Before a robot's stand is grouted, four M16 screws lift and level it, and each needs a thread fixed on top of the 30 mm steel floor plate, over a plain 20 mm hole. Measured from the screw's axis, a post's face stands 57 mm away on one side and a rib's face 47 mm away at right angles to it; the other two sides are open. One screw may carry 3.5 kN if the stand rocks on two of them, and it is taken out once the grout is hard. Needed: 6,000 a year.

The thread works once and carries little, so a small flat piece welded on will do, and the heavy floor plate needs only a drilled hole. I laser-cut the pad from 12 mm S235 and tap it M16 right through.

Twelve millimetres hold six turns of thread. Taking half of π × 14 × 12 mm as the sheared area, 3.5 kN gives 13 MPa.

The outline is 76 × 72 mm with 8 mm corners. The hole sits 14 mm off the middle, toward the open side, so the pad runs back toward the post and has a longer edge to weld. It ends 5 mm short of the post and 11 mm short of the rib. The screw itself keeps 57 and 47 mm of room for a spanner.

CAD program (build123d, mm):

```python
"""Levelling pad. The origin is the middle of its underside; the screw's axis stands at x = 14, and +x points away from the post."""

import math
from collections import namedtuple
from build123d import *

WAYS = {"+X": Vector(1, 0, 0), "-X": Vector(-1, 0, 0), "+Y": Vector(0, 1, 0), "-Y": Vector(0, -1, 0), "+Z": Vector(0, 0, 1), "-Z": Vector(0, 0, -1)}
Flat = namedtuple("Flat", "way at width height over", defaults=(12,))  # over: how much may stand above it
Seat = namedtuple("Seat", "way at d depth cored edge", defaults=(0, 0))  # cored: the hole that is there before; edge: lead-in of a fit
Recess = namedtuple("Recess", "way at d depth hub")
Holes = namedtuple("Holes", "way points d depth kind sunk fine", defaults=("plain", None, 0))  # kind: plain, tap, tap through, ream, ream to point; sunk: (d, depth), depth 0 for a countersink; fine: pitch
PITCH = {3: 0.5, 4: 0.7, 5: 0.8, 6: 1, 8: 1.25, 10: 1.5, 12: 1.75, 16: 2}
CORE = {3: 2.5, 4: 3.3, 5: 4.2, 6: 5, 8: 6.8, 10: 8.5, 12: 10.2, 16: 14}


def facing(way, at=(0, 0, 0)):
    """The place at a point whose z looks along way."""
    return Plane(origin=Vector(at), x_dir=(0, 1, 0) if "X" in way else (1, 0, 0), z_dir=WAYS[way]).location


GUSSET_T = 12
PAD_X = 76
PAD_Y = 72
PAD_HOLE = (14, 0)
UP = (Align.CENTER, Align.CENTER, Align.MIN)


def outline(points, radius=0, plane=Plane.XY):
    """A face through the points, with all corners rounded, or those whose point names a radius."""
    with BuildSketch(plane) as sketch:
        with BuildLine():
            Polyline(*(p[:2] for k, p in enumerate(points) if math.dist(p[:2], points[k - 1][:2]) > 1e-6), close=True)
        make_face()
        for x, y, r in (p for p in points if len(p) == 3):
            fillet(sketch.vertices().sort_by_distance((x, y, 0))[0], r)
        if radius:
            fillet(sketch.vertices(), radius)
    return sketch.sketch


def turned(*profile):
    """The solid that a profile of (radius, z) sweeps about z."""
    with BuildPart() as part:
        revolve(outline(profile, plane=Plane.XZ), Axis.Z)
    return part.part


def ring(d, bore, z0, z1):
    return turned((bore / 2, z0), (d / 2, z0), (d / 2, z1), (bore / 2, z1))


def cutters(feature):
    """The solids that a machined feature takes away."""
    if isinstance(feature, Flat):
        return [facing(feature.way, feature.at) * Pos(-feature.width / 2, -feature.height / 2) * Solid.make_box(feature.width, feature.height, feature.over)]
    r, depth = feature.d / 2, feature.depth
    if isinstance(feature, Recess):
        return [facing(feature.way, feature.at) * ring(feature.d, feature.hub, -depth, 0)]
    if isinstance(feature, Seat):
        return [facing(feature.way, feature.at) * turned((0, 0), (r + feature.edge, 0), (r, -feature.edge), (r, -depth), (0, -depth))]
    mouth = [(feature.sunk[0] / 2, 0), (feature.sunk[0] / 2, -feature.sunk[1]), (r, -feature.sunk[1] or r - feature.sunk[0] / 2)] if feature.sunk else [(r, 0)]
    floor = [(0, -depth - r * math.tan(math.radians(31)) * (feature.kind == "ream to point"))]
    if feature.kind == "tap":
        core, deep = CORE[feature.d] / 2, depth + 2 * PITCH[feature.d]
        floor = [(core, -depth), (core, -deep), (0, -deep - core * math.tan(math.radians(20)))]
    tool = turned((0, 0), *mouth, (r, -depth), *floor)
    return [facing(feature.way, p) * tool for p in feature.points]


def cut(*features):
    """Machines the features into the part that is being built."""
    for feature in features:
        add(cutters(feature), mode=Mode.SUBTRACT)


def oblong(w, h, radius=0, at=(0, 0)):
    return outline([(at[0] + a * w / 2, at[1] + b * h / 2) for a, b in ((-1, -1), (1, -1), (1, 1), (-1, 1))], radius)


JACK_TAP = Holes("+Z", ((*PAD_HOLE, GUSSET_T),), 16, GUSSET_T, "tap through")
face = oblong(PAD_X, PAD_Y, 8)
thickness = GUSSET_T
holes = ()
features = [JACK_TAP]

with BuildPart() as part:
    extrude(face, thickness, (0, 0, 1))
    for places, d in holes:
        with Locations(*places):
            Cylinder(d / 2, thickness, align=UP, mode=Mode.SUBTRACT)
    cut(*features)

result = part.part
```
